This is the foot of a palletizing arm, 300 a year, on a 400 mm square plinth with four M16 anchors on a 280 mm square and two 12 mm dowels in the front feet. Measured from the floor and the swing axis, it carries a reducer's 140 mm carrier at 60 mm height, held from below by nine M10 screws on a 112 mm circle; the reducer's 182 mm case turns from 65 mm up, the screw heads under its 222 mm flange from 78 mm, and the turntable from 125 mm, or from 112 mm within 116 mm of the axis. An 8 mm dowel, 56 mm behind the axis, clocks the carrier, and spent grease leaves it downward by a port 42 mm from the axis. A 47 mm cable sleeve is pressed in at the centre, and seven lines up to 9 mm thick reach it in a loose loop from a 186 x 92 mm upright connector panel, 283 mm behind the axis and centred 54 mm up. A clamp 212 mm behind the axis grips them on the way. It bears 920 N m of swing torque and about 1.8 kN m of tilting, and must stop a finger hanging at 130 mm radius, its tip 59 mm up, which strikes with 18 kN and bends by 17 degrees.

The base needs stiffness, a hollow for the cables and several seats at different heights, so I cast it in iron, in sand, round one core. A drum, 324 mm across at its top and with walls 11 to 14 mm thick, carries a 12 mm deck. In the middle a boss leaves 20 mm of iron under the carrier and ends 2 mm below the turning case.

Four ribbed feet stay within a 360 mm square. Everything between them is 2 mm off the floor, so only the feet need facing to stand flat. In tilting, the two far anchors take about 1.8 / (2 x 0.32) = 2.8 kN each.

The dog is 18 mm thick, rises to 75 mm and runs into the drum's wall. As the finger bends, it leans on the dog's top edge, 19 mm above the deck, so the 55 mm free length sees 18,000 x 19 / (55 x 18² / 6) = 115 MPa, a little over half of what a 200 MPa grey iron bears. In sharp corners with the deck and the wall, cast iron would crack first, so a 3 mm fillet runs round the dog's foot, where it ends at 59 mm, level with the finger's tip, and round the dog's end at the wall, which the finger doesn't reach.

A 210 mm wide rear box takes the panel. A hatch in its top gives access to the cable clamp, and the underside is open for laying the loop.

CAD program (CadQuery, mm):

```python
"""Base."""

import math
import cadquery as cq

DRAFT = 1.5
DRAFT_TALL = 1.0
STOCK = 3
BLEND = 2.5
LEAD_IN = 0.5
PITCH = {3: 0.5, 4: 0.7, 5: 0.8, 6: 1.0, 8: 1.25, 10: 1.5, 12: 1.75, 14: 2.0}
CLEAR = {3: 3.4, 4: 4.5, 5: 5.5, 6: 6.6, 8: 9, 10: 11, 14: 15.5}
AIR_PITCH = 1


def polar(radius, angle, about=(0, 0)):
    return about[0] + radius * math.cos(math.radians(angle)), about[1] + radius * math.sin(math.radians(angle))


def circle_of(count, diameter, first=0, about=(0, 0)):
    return [polar(diameter / 2, first + 360 * k / count, about) for k in range(count)]


J1_OUTPUT_D = 140
J1_DOWEL_D, J1_DOWEL = 8, polar(56, 180)
DOWEL_HOLE = 13
DOWEL_FLOAT = 1  # each way along the radial slot, so that dowel and pilot don't bind
ZERO_PIN = 6
ZERO_DEPTH = 10
J1_ZERO = polar(156.5, 56)
DRUM_R, DRUM_TOP, DRUM_WALL, BASE_RELIEF = 162, 122, 11, 2
DECK = (44, 56)
DECK_BOSS_R, DECK_BOSS = 82, (40, 63)  # faced on both sides, so that the J1 reducer's case turns 2 clear of it
J1_SEAT = 60
FOOT_CORNER, FOOT_WIDTH, FOOT_TOP = 180, 76, 24
FOOT_RIB, FOOT_RIB_REACH, FOOT_RIB_TOP = 10, 216, 60
ANCHOR_SQUARE, ANCHOR_D, ANCHOR_BOSS_D, ANCHOR_SEAT = 280, 18, 34, 27
ANCHORS = circle_of(4, ANCHOR_SQUARE * math.sqrt(2), 45)
TOE_HOLE = (224, 13)
BASE_DOWEL_D, BASE_DOWELS = 12, [polar(side * TOE_HOLE[1], side * 45 + 90, polar(TOE_HOLE[0], side * 45)) for side in (1, -1)]
JACK_SCREW, JACK_SCREWS = 10, [polar(-side * TOE_HOLE[1], side * angle + 90, polar(TOE_HOLE[0], side * angle)) for side in (1, -1) for angle in (45, 135)]
TRUNK_END, TRUNK_HALF, TRUNK_TOP, TRUNK_WALL, TRUNK_TOP_WALL = -283, 105, 108, 9, 12
TRUNK_FLOOR = BASE_RELIEF + 7
TIER_INSET, TIER_TOP = 5, 118
HATCH_X = -222
HATCH = (52, 150)
HATCH_SCREWS = [(HATCH_X + x, y) for x in (-38, 38) for y in (-80, 80)]
PANEL_Z = 54
PANEL_WINDOW = (150, 62)
PANEL_SCREWS = [(y, PANEL_Z + z) for y in (-85, 85) for z in (-30, 30)]
REAR_FACE = cq.Plane((TRUNK_END, 0, 0), (0, -1, 0), (-1, 0, 0))
DOG_BEARING, DOG_FROM, DOG_THICK, DOG_TOP = 307, 95, 18, 75
CABLE_WAY_END, CABLE_WAY_HALF = -200, 48
COVER_R, COVER_SEAT, COVER_LUG, COVER_SCREWS = 150, 6, (32, 20), circle_of(5, 282)
BASE_EARTH, BASE_EARTH_SEAT = (-90, 55), (30, 46)
CLIP_X = -212
CLIP_SCREWS = [(CLIP_X, y) for y in (-26, 26)]
J1_DRAIN_BEARING = 260
PORT_D = 5
J1_DRAIN = polar(42, J1_DRAIN_BEARING)
STUD, STUD_THREAD = 10, 10
J1_CARRIER_SCREWS = circle_of(9, 112)
SLEEVE_SEAT_D = 47
SLIP = 0.02


def oblong(width, height, radius=0, at=(0, 0)):
    sketch = cq.Sketch().push([at]).rect(width, height).reset()
    return sketch.vertices().fillet(radius).reset() if radius else sketch


def span(x0, x1, y0, y1, radius=0):
    return oblong(x1 - x0, y1 - y0, radius, ((x0 + x1) / 2, (y0 + y1) / 2))


def prism(sketch, start, end, plane="XY"):
    """Extrudes the sketch between two heights over the plane."""
    return cq.Workplane(plane).workplane(offset=start).placeSketch(sketch).extrude(end - start)


def discs(diameter, spots, start, end, plane="XY"):
    """Round bars between two heights over the plane."""
    return cq.Workplane(plane).workplane(offset=start).pushPoints(spots).circle(diameter / 2).extrude(end - start)


def drafted(sketch, start, end, edge=0, taper=DRAFT):
    """The sketch at the height start, narrowing by the draft toward the end, whose rim is rounded by edge."""
    body = cq.Workplane("XY").placeSketch(sketch).extrude(abs(end - start), taper=taper)
    if edge:
        body = body.faces(">Z").edges().fillet(edge)
    if end < start:
        body = body.mirror("XY")
    return body.translate((0, 0, start))


def drafted_disc(diameter, start, end, edge=0, taper=DRAFT, at=(0, 0)):
    """A disc at the height start, narrowing by the draft toward the end, whose rim is rounded by edge."""
    r, rise = diameter / 2, abs(end - start)
    up = end > start
    cone = cq.Solid.makeCone(
        r,
        r - rise * math.tan(math.radians(taper)),
        rise,
        cq.Vector(at[0], at[1], start),
        cq.Vector(0, 0, 1 if up else -1),
    )
    body = cq.Workplane(obj=cone)
    return body.faces(">Z" if up else "<Z").edges().fillet(edge) if edge else body


def seat(diameter, mouth, floor):
    """A bore with a lead-in chamfer at its mouth."""
    r = diameter / 2
    return (
        cq.Workplane("XZ")
        .polyline([(0, mouth), (r + LEAD_IN, mouth), (r, mouth + math.copysign(LEAD_IN, floor - mouth)), (r, floor), (0, floor)])
        .close()
        .revolve(360, (0, 0, 0), (0, 1, 0))
    )


def tapped(size, spots, mouth, depth, pitch=None):
    """Blind tapped holes, upward from the mouth; the tap drill goes three pitches further."""
    pitch = pitch or PITCH[size]
    drill_depth = depth + math.ceil(3 * pitch)
    return discs(size, spots, mouth, mouth + depth).union(discs(size - pitch, spots, mouth, mouth + drill_depth))


def seams(*bodies):
    """A test for the edges that arise where the bodies meet."""
    own = cq.Compound.makeCompound([edge for body in bodies for edge in body.edges().vals()])
    return lambda edge: own.distance(cq.Vertex.makeVertex(*edge.positionAt(0.4).toTuple())) > 0.001


def blend(casting, body, radius=BLEND):
    """Adds to a casting, and rounds the inside corner that this leaves."""
    return casting.union(body).edges().filter(seams(casting, body)).fillet(radius)


def foot_outline():
    tip = FOOT_CORNER * math.sqrt(2)
    half = FOOT_WIDTH / 2
    return (
        cq.Sketch()
        .polygon([(120, -half), (tip - half, -half), (tip, 0), (tip - half, half), (120, half), (120, -half)])
        .reset()
        .vertices(">>X[1]")
        .fillet(8)
        .reset()
        .vertices(">X")
        .fillet(6)
        .reset()
    )


def base_body():
    """Drum with J1's stop dog, tiered rear trunk and four ribbed feet, with stock under the feet and on the seats."""
    foot = foot_outline()
    leg = drafted(foot, BASE_RELIEF, FOOT_TOP, edge=2.5).union(drafted(foot, BASE_RELIEF, -STOCK))
    leg = blend(leg, drafted_disc(ANCHOR_BOSS_D + 2, FOOT_TOP - 1, ANCHOR_SEAT + 2, taper=10, at=(ANCHOR_SQUARE / math.sqrt(2), 0)))
    rib = (
        cq.Workplane("XY", origin=(0, 0, FOOT_TOP - 1))
        .placeSketch(
            span(145, FOOT_RIB_REACH, -FOOT_RIB / 2, FOOT_RIB / 2, 3),
            span(148, DRUM_R - 3, -3.5, 3.5, 3).moved(cq.Location(cq.Vector(0, 0, FOOT_RIB_TOP - FOOT_TOP + 1))),
        )
        .loft()
    )
    ribs = [rib.translate((0, side * (FOOT_WIDTH / 2 - FOOT_RIB / 2 - 3.5), 0)) for side in (-1, 1)]
    legs = cq.Workplane("XY").newObject(
        [
            part.val().moved(cq.Location((0, 0, 0), (0, 0, 1), angle))
            for angle in (45, 135, 225, 315)
            for part in (leg, *ribs)
        ]
    )

    drum = drafted_disc(2 * DRUM_R + 4, BASE_RELIEF, DRUM_TOP, edge=3, taper=DRAFT_TALL)
    is_seam = seams(drum, legs)

    def is_pad(edge):
        """The edges of the feet under the drum"""
        middle = edge.positionAt(0.5)
        return abs(edge.Center().z - BASE_RELIEF) < 0.1 and abs(middle.z - BASE_RELIEF) < 0.1 and middle.Length < DRUM_R - 5

    body = drum.union(legs).edges().filter(lambda edge: is_pad(edge) or is_seam(edge)).fillet(BLEND)
    body = (
        body.union(drafted(span(TRUNK_END - 4, -100, -TRUNK_HALF - 2, TRUNK_HALF + 2, 8), BASE_RELIEF, TRUNK_TOP, edge=3, taper=DRAFT_TALL))
        .union(drafted(span(TRUNK_END + TIER_INSET, -100, TIER_INSET - TRUNK_HALF, TRUNK_HALF - TIER_INSET, 6), TRUNK_TOP - 1, TIER_TOP + 2))
        .cut(drafted_disc(2 * (DRUM_R - DRUM_WALL), DRUM_TOP + 1, DECK[1], edge=6))
    )
    body = blend(body, drafted_disc(2 * DECK_BOSS_R, DECK[1] - 1, DECK_BOSS[1] + STOCK, edge=2, taper=10), 4)
    dog = drafted(span(DOG_FROM, DRUM_R - 4, -DOG_THICK / 2, DOG_THICK / 2, 4), DECK[1] - 1, DOG_TOP, edge=1.5, taper=DRAFT_TALL)
    return blend(body, dog.rotate((0, 0, 0), (0, 0, 1), DOG_BEARING), 3)  # up to the finger's tip, and no higher


def base_room():
    """The cored cable way: under the deck, through the trunk, and out at the hatch and the connector window"""
    inner = TRUNK_HALF - TRUNK_WALL
    under = drafted_disc(2 * (DRUM_R - DRUM_WALL) + 4, -30, DECK[0], edge=6)
    boss = drafted_disc(2 * DECK_BOSS_R, DECK[0] + 1, DECK_BOSS[0] - 2, taper=30)
    room = under.cut(boss).edges().filter(seams(under, boss)).fillet(4)
    lug = drafted(oblong(*COVER_LUG, 8, (COVER_R - 3, 0)), DECK[0] + 1, COVER_SEAT - 2)
    for k in range(len(COVER_SCREWS)):
        room = room.cut(lug.rotate((0, 0, 0), (0, 0, 1), 360 * k / len(COVER_SCREWS)))

    trunk = (
        prism(span(TRUNK_END + TRUNK_TOP_WALL, -100, -inner, inner, 8), TRUNK_FLOOR, TRUNK_TOP - TRUNK_TOP_WALL)
        .faces("|Z")
        .edges()
        .fillet(4)
        .union(
            drafted(
                span(TRUNK_END + TRUNK_TOP_WALL + TIER_INSET, -100, TIER_INSET - inner, inner - TIER_INSET, 8),
                TRUNK_TOP - TRUNK_TOP_WALL - 1,
                TIER_TOP - TRUNK_TOP_WALL,
                edge=3,
            )
        )
        .cut(discs(2 * DRUM_R, [(0, 0)], 0, TIER_TOP))
        .union(prism(span(CABLE_WAY_END, -120, -CABLE_WAY_HALF, CABLE_WAY_HALF, 10), -30, DECK[0] - 2))
        .union(prism(oblong(*HATCH, 8, (HATCH_X, 0)), 50, TIER_TOP + 30))
        .union(prism(oblong(*PANEL_WINDOW, 6, (0, PANEL_Z)), -20, 35, REAR_FACE))
    )
    return room.union(trunk)


centre = [(0, 0)]
dowel_slot = (
    cq.Workplane("XY", origin=(*J1_DOWEL, J1_SEAT))
    .slot2D(2 * DOWEL_FLOAT + J1_DOWEL_D + SLIP, J1_DOWEL_D + SLIP)  # points at the joint's axis; its flanks fit the dowel
    .extrude(-DOWEL_HOLE)
)
cover_seat = (
    cq.Workplane("XY", origin=(0, 0, BASE_RELIEF))
    .circle(COVER_R + 1)
    .circle(COVER_R - COVER_LUG[0])
    .extrude(COVER_SEAT - BASE_RELIEF)
)

base = (
    base_body()
    .cut(base_room())
    .cut(prism(oblong(700, 500), -STOCK, 0))
    .cut(discs(2 * DECK_BOSS_R + 8, centre, DECK_BOSS[0] - 3, DECK_BOSS[0]))
    .cut(prism(span(TRUNK_END - 10, -DRUM_R - 3, -TRUNK_HALF - 10, TRUNK_HALF + 10), TIER_TOP, TIER_TOP + 5))
    .cut(prism(oblong(300, 300), 0, 10, REAR_FACE))
    .cut(discs(ANCHOR_BOSS_D + 4, ANCHORS, ANCHOR_SEAT, ANCHOR_SEAT + 3))
    .cut(discs(ANCHOR_D, ANCHORS, 0, ANCHOR_SEAT))
    .cut(discs(BASE_DOWEL_D, BASE_DOWELS, 0, ANCHOR_SEAT))
    .cut(discs(JACK_SCREW, JACK_SCREWS, 0, ANCHOR_SEAT))
    .cut(discs(2 * DECK_BOSS_R + 4, centre, DECK_BOSS[1], DECK_BOSS[1] + STOCK))
    .cut(seat(J1_OUTPUT_D, DECK_BOSS[1], J1_SEAT))
    .cut(seat(SLEEVE_SEAT_D, DECK_BOSS[0], J1_SEAT))
    .cut(discs(CLEAR[10], J1_CARRIER_SCREWS, DECK_BOSS[0], J1_SEAT))
    .cut(dowel_slot)
    .cut(tapped(STUD, [J1_DRAIN], DECK_BOSS[0], STUD_THREAD, pitch=AIR_PITCH))
    .cut(discs(PORT_D, [J1_DRAIN], DECK_BOSS[0], J1_SEAT))
    .cut(discs(ZERO_PIN, [J1_ZERO], DRUM_TOP, DRUM_TOP - ZERO_DEPTH))
    .cut(discs(5, HATCH_SCREWS, TIER_TOP, TIER_TOP - TRUNK_TOP_WALL - 1))
    .cut(discs(5, PANEL_SCREWS, 0, -TRUNK_TOP_WALL - 1, REAR_FACE))
    .cut(discs(5, CLIP_SCREWS, BASE_RELIEF, TRUNK_FLOOR))
    .cut(discs(5, [BASE_EARTH], *DECK))
    .cut(discs(BASE_EARTH_SEAT[0], [BASE_EARTH], DECK[0], BASE_EARTH_SEAT[1]))
    .cut(cover_seat)
    .cut(tapped(5, COVER_SCREWS, COVER_SEAT, 10))
)

result = base
```
